Two bought forks have to be joined to the turning head of a pallet crane. Design the upright plate between them. Heights count from the forks' underside, widths from the middle.

In front:
- Fork shanks, 120 mm wide, centred at 220 mm either side, with their tops at 750 mm. Each takes six M12 screws, 35 mm either side of its centre, at 280, 480 and 680 mm.
- Two optical sensors, 54 × 50 mm, each on two M4 screws 40 mm apart across. One is centred in the middle at 120 mm height. The other sits 115 mm to one side at 30 mm, to look along the pallet's opening.

Behind, the head's two horizontal lugs, 420 mm wide, are welded on at 194 to 214 and 705 to 725 mm, with stiffening bars between them.

The pallet weighs 11.8 kN, centred 640 mm ahead of the plate's face. Nothing may hang below the forks. Forty a year.

Forks, sensors and lugs all meet in one plane, so one flat plate can hold them all. It is laser-cut from 20 mm S355, which welds to the lugs.

The main field is 560 mm wide, flush with the outsides of the forks, and runs from 140 to 750 mm. It thus backs the shanks to their tops and passes both lugs.

Each fork brings 5.9 kN × 640 mm = 3.8 kN·m. If its shank pivots on the plate's lower edge, each top screw pulls with 2.4 kN, little for an M12. The twelve holes are 13.5 mm and are drilled after welding, so that the forks sit level.

The sensors sit lower than the plate needs to be. Two tongues reach down to them: one 120 mm wide to 90 mm, and one 54 mm wide to 5 mm, still above the forks' underside.

Four 90 mm holes between the lugs take out 4 kg. The edges are broken on the mill for paint.

The part in FreeCAD (millimetres):

```python
"""Fork plate."""

import math

import FreeCAD as App
import Part
from FreeCAD import Vector

CLEAR = {3: 3.2, 4: 4.5, 6: 6.6, 8: 9, 10: 11, 12: 13.5, 16: 17.5, 20: 22}
PLATE_T = 20
PLATE_W = 560
PLATE_LOW = 140
PLATE_TOP = 750
PORT_D, PORT_Y, PORT_Z = 90, 80, (350, 490)
FORK_Y = 220
FORK_BOLTS = [(y, z) for y in (-35, 35) for z in (280, 480, 680)]
EYE_Z, EYE_SCREW_Y, EYE_W, EYE_H = 120, 20, 54, 50
EYES = [(0, EYE_Z), (-115, 30)]  # one sees the load on the forks; the other looks along the pallet's opening at the rack
SIDES = (-1, 1)


def outline(*corners):
    """A plate with a polygon's outline; a corner's third number is its radius."""
    points = [Vector(0, u, v) for u, v, r in corners]
    arcs = []
    for i, (u, v, r) in enumerate(corners):
        p = points[i]
        before = (points[i - 1] - p).normalize()
        after = (points[(i + 1) % len(points)] - p).normalize()
        angle = before.getAngle(after) / 2
        setback = r / math.tan(angle)
        middle = (before + after).normalize() * (r / math.sin(angle) - r)
        arcs.append((p + before * setback, p + middle, p + after * setback))
    edges = []
    for i, arc in enumerate(arcs):
        edges.append(Part.LineSegment(arcs[i - 1][2], arc[0]).toShape())
        edges.append(Part.Arc(*arc).toShape())
    return Part.Face(Part.Wire(edges)).extrude(Vector(PLATE_T, 0, 0))


def rectangle(u0, u1, v0, v1, r):
    return outline((u0, v0, r), (u1, v0, r), (u1, v1, r), (u0, v1, r))


def circles(d, *centres):
    return [Part.makeCylinder(d / 2, PLATE_T, Vector(0, y, z), Vector(1, 0, 0)) for y, z in centres]


def mirrored(*half):
    """The corners of an outline that is symmetric about its second axis, from those on the right."""
    return [*half, *((-c[0], *c[1:]) for c in reversed(half))]


half = PLATE_W / 2
plate = outline(*mirrored((60, EYE_Z - 30, 12), (60, PLATE_LOW, 10), (half, PLATE_LOW, 4), (half, PLATE_TOP, 4)))
plate = plate.fuse(
    rectangle(EYES[1][0] - EYE_W / 2, EYES[1][0] + EYE_W / 2, EYES[1][1] - EYE_H / 2, PLATE_LOW + 70, 8)
).removeSplitter()
holes = circles(PORT_D, *((s * PORT_Y, z) for s in SIDES for z in PORT_Z))
holes += circles(CLEAR[12], *((s * FORK_Y + y, z) for s in SIDES for y, z in FORK_BOLTS))
holes += circles(4, *((y + s * EYE_SCREW_Y, z) for y, z in EYES for s in SIDES))
plate = plate.cut(Part.makeCompound(holes))

result = plate
Part.show(result)
```
